Front half of the upper cover on a hotel robot's round base; it comes off for battery changes, and guests see it all day. It spans heights 117.6 to 244 mm at up to 233 mm radius, above a floating bumper, and meets a rear half at the middle plane y=0. Steel tabs with clearance holes for 4.2 mm screws stand at (±190,-86), height 211 (x right, front is -y), and a deck's upper face lies at 228 and reaches out to radius 198. A light ring of 195 mm radius on that deck fills the opening inside the cover's rim; its outer edge is open below height 241. The cover holds three pairs of 16 mm ultrasonic sensors, 22 mm apart, at radius 225, height 221, tilted up 10 degrees, at 0 and ±31 degrees from the front, and a 5 mm receiver at the front, height 126. A 128 x 71 mm hatch sits 45 degrees to one side at height 164.5; a floating block 130 mm wide reaches up to 119.5. 2,000 a year.

The front should show no screws, so they are driven from behind the steel tabs into bosses moulded on the inside. That makes it an injection moulding; ABS with a 3.5 mm wall takes trolley knocks.

Each boss has a cored hole for a 4.2 mm thread-forming screw. Round it the wall is thinned to 2.5 mm, which keeps a sink mark off the visible face. Two ledges at x=±60 lie on the deck, so the wide middle does not sag between its two screws.

At the seam a 1.5 mm tongue runs behind the rear half and hides the 0.6 mm gap. The hatch opening leaves about 0.6 mm all round at the skin, and the notch for the floating block 1.5 mm, so that the block can move back freely.

The sensor holes point in three directions and lean 10 degrees. I drill them and the receiver's hole in a jig after moulding, which saves a slide for each direction.

The part in build123d (millimetres):

```python
"""Base front."""

import math
from build123d import *

WALL = 3.5
THIN_WALL = 2.5
SEAM = 0.6  # gap between two covers
CREASE_R = 2
BUMPER_SEAM, CARRIER_GAP = 1.2, 1.5  # the skirt is the bumper: it floats under the base covers and round the contact carrier
LAP, LAP_H = 1.5, 3  # tongue behind a seam
BASE_R = 233
BASE_SEAM_Z = 117
RIM_R, RIM_Z = 196, 244
RIM_LAND_Z = RIM_Z - 0.2
TOP_DECK_Z = 228
BASE_PROFILE = [(BASE_R + 0.2, 105), (232.4, 160, 700), (228, 205, 300), (221.5, 238, 6), (RIM_R - 17, RIM_Z + 4)]
BASE_FRONT_TAB = (190, -86)
BASE_REAR_TAB = (50, 194)
BASE_SCREW_Z = 211
LEDGE_X, LEDGE_Y = 60, -178  # the front cover's ledges, which lie on the top deck
SONAR_D, SONAR_PITCH, SONAR_R, SONAR_Z, SONAR_TILT, SONAR_ANGLES = 16, 22, 225, 221, 10, (-31, 0, 31)
HATCH_W, HATCH_H, HATCH_Z, HATCH_ANGLE = 128, 71, 164.5, -45
CARRIER_W, CARRIER_H, CARRIER_Z = 130, 80, 79.5
DOCK_EYE_D, DOCK_EYE_Z = 5, 126
PILOT, PILOT_DRAFT = 3.4, 0.6  # for 4.2 thread-forming screws
LOW = (Align.CENTER, Align.CENTER, Align.MIN)
FRONT = (0, -1, 0)


def facing(point, way):
    """A place whose z points along way."""
    return Location(Plane(origin=point, z_dir=way))


def outline(points, plane=Plane.XY):
    """A closed sketch through (u, v) or (u, v, corner radius)."""
    with BuildSketch(plane) as sketch:
        Polygon(*[p[:2] for p in points][::1 if sum(a[0] * b[1] - a[1] * b[0] for a, b in zip(points, [*points[1:], points[0]])) > 0 else -1], align=None)
        for u, v, radius in [p for p in points if len(p) > 2]:
            fillet(sketch.vertices().sort_by_distance((u, v, 0))[0], radius)
    return sketch.sketch


def section(points):
    """A half section in (radius, z), to revolve about Z."""
    return outline(points, Plane.XZ)


def spun(profile, inset=0):
    """The solid inside a skin profile, or the room so far inside it."""
    points = [(0, profile[0][1]), *profile, (0, profile[-1][1])]
    moved = []
    for before, (r, z, *corner), after in zip(points, points[1:], points[2:]):
        a, b = (Vector(r, z) - Vector(before[:2])).normalized(), (Vector(after[:2]) - Vector(r, z)).normalized()
        at = Vector(r, z) + Vector(-a.Y - b.Y, a.X + b.X) * inset / (1 + a.dot(b))
        moved.append((at.X, at.Y, *[max(radius - math.copysign(inset, a.cross(b).Z), CREASE_R) for radius in corner]))
    with BuildPart() as solid:
        revolve(section([(0, moved[0][1]), *moved, (0, moved[-1][1])]), Axis.Z)
    return solid.part


def front_prism(w, h, z, corner, near=100, far=280, x=0):
    """A rounded rectangle that runs through the front of the skin, from -near to -far in y."""
    with BuildPart() as prism:
        with BuildSketch(Plane.XZ.offset(near)):
            with Locations((x, z)):
                RectangleRounded(w, h, corner)
        extrude(amount=far - near)
    return prism.part


def pilot_hole(depth):
    """The cored hole of a screw boss, from z = 0 up."""
    with BuildPart() as core:
        Cone(PILOT / 2, PILOT / 2 - depth * math.tan(math.radians(PILOT_DRAFT)), depth, align=LOW)
    return core.part


def screw_bosses(screws, profile, wall):
    """Bosses from a front shell's wall back to the frame's tabs."""
    with BuildPart() as bosses:
        with Locations([facing(at, FRONT) for at in screws]):
            Cone(4.2, 4.62, 45, align=LOW)
            add(pilot_hole(45), mode=Mode.SUBTRACT)
        add(spun(profile, wall / 2), mode=Mode.INTERSECT)
    return bosses.part


def boss_moats(screws, profile):
    """They thin the wall round each boss, against sink marks."""
    with BuildPart() as moats:
        with Locations([facing(at, FRONT) for at in screws]):
            Cone(9, 8.2, 50, align=LOW)
        add(spun(profile, THIN_WALL), mode=Mode.INTERSECT)
    return moats.part


def front_rebate(profile, wall):
    """Leaves a tongue behind the seam."""
    with BuildPart() as rebate:
        with Locations((0, -SEAM / 2, 500)):
            Box(500, 300, 1000, align=(Align.CENTER, Align.MIN, Align.CENTER))
        add(spun(profile, wall - LAP), mode=Mode.SUBTRACT)
    return rebate.part


def sonar_places():
    """The face of each ultrasonic pair in the base; z looks out."""
    return [Rot(0, 0, angle) * Location((0, -SONAR_R, SONAR_Z), (90 - SONAR_TILT, 0, 0)) for angle in SONAR_ANGLES]


def hatch_opening():
    with BuildPart() as cutter:
        with BuildSketch(Plane.XZ.offset(210)):
            with Locations((0, HATCH_Z)):
                RectangleRounded(HATCH_W + 3 * SEAM, HATCH_H + 3 * SEAM, 4.4)
        extrude(amount=26, taper=1)
    return Rot(0, 0, HATCH_ANGLE) * cutter.part


BASE_FRONT_SCREWS, BASE_REAR_SCREWS = [[(side * x, y, BASE_SCREW_Z) for side in (-1, 1)] for x, y in (BASE_FRONT_TAB, BASE_REAR_TAB)]


def base_ring():
    """The base's upper cover. It parts at the sides, so that battery, boards and wheels are reached with the body in place."""
    with BuildPart() as ring:
        add(spun(BASE_PROFILE))
        add(spun(BASE_PROFILE, WALL), mode=Mode.SUBTRACT)
        split(bisect_by=Plane.XY.offset(BASE_SEAM_Z + BUMPER_SEAM / 2))
        split(bisect_by=Plane.XY.offset(RIM_LAND_Z), keep=Keep.BOTTOM)
        with Locations((0, 0, RIM_Z)):
            Cylinder(RIM_R, 20, mode=Mode.SUBTRACT)
    return ring.part


drilled = True

with BuildPart() as ledges:
    with BuildSketch(Plane.XZ.offset(-LEDGE_Y)):
        with Locations((-LEDGE_X, TOP_DECK_Z + 0.1), (LEDGE_X, TOP_DECK_Z + 0.1)):
            Rectangle(1.8, 6, align=(Align.CENTER, Align.MIN))
    extrude(amount=45, taper=-0.5)
    add(spun(BASE_PROFILE, WALL / 2), mode=Mode.INTERSECT)
with BuildPart() as shell:
    add(base_ring())
    split(bisect_by=Plane.XZ.offset(SEAM / 2 - LAP_H))
    add([front_rebate(BASE_PROFILE, WALL), boss_moats(BASE_FRONT_SCREWS, BASE_PROFILE), hatch_opening()], mode=Mode.SUBTRACT)
    add(screw_bosses(BASE_FRONT_SCREWS, BASE_PROFILE, WALL))
    add(ledges.part)
    add(front_prism(CARRIER_W + 2 * CARRIER_GAP, CARRIER_H + 2 * CARRIER_GAP, CARRIER_Z, 3), mode=Mode.SUBTRACT)  # the contact carrier reaches over the seam
    if drilled:
        with Locations(sonar_places()):
            with GridLocations(SONAR_PITCH, 0, 2, 1):
                Hole(SONAR_D / 2, 10)
        with Locations(facing((0, -BASE_R, DOCK_EYE_Z), FRONT)):
            Hole(DOCK_EYE_D / 2, 10)

result = shell.part
```
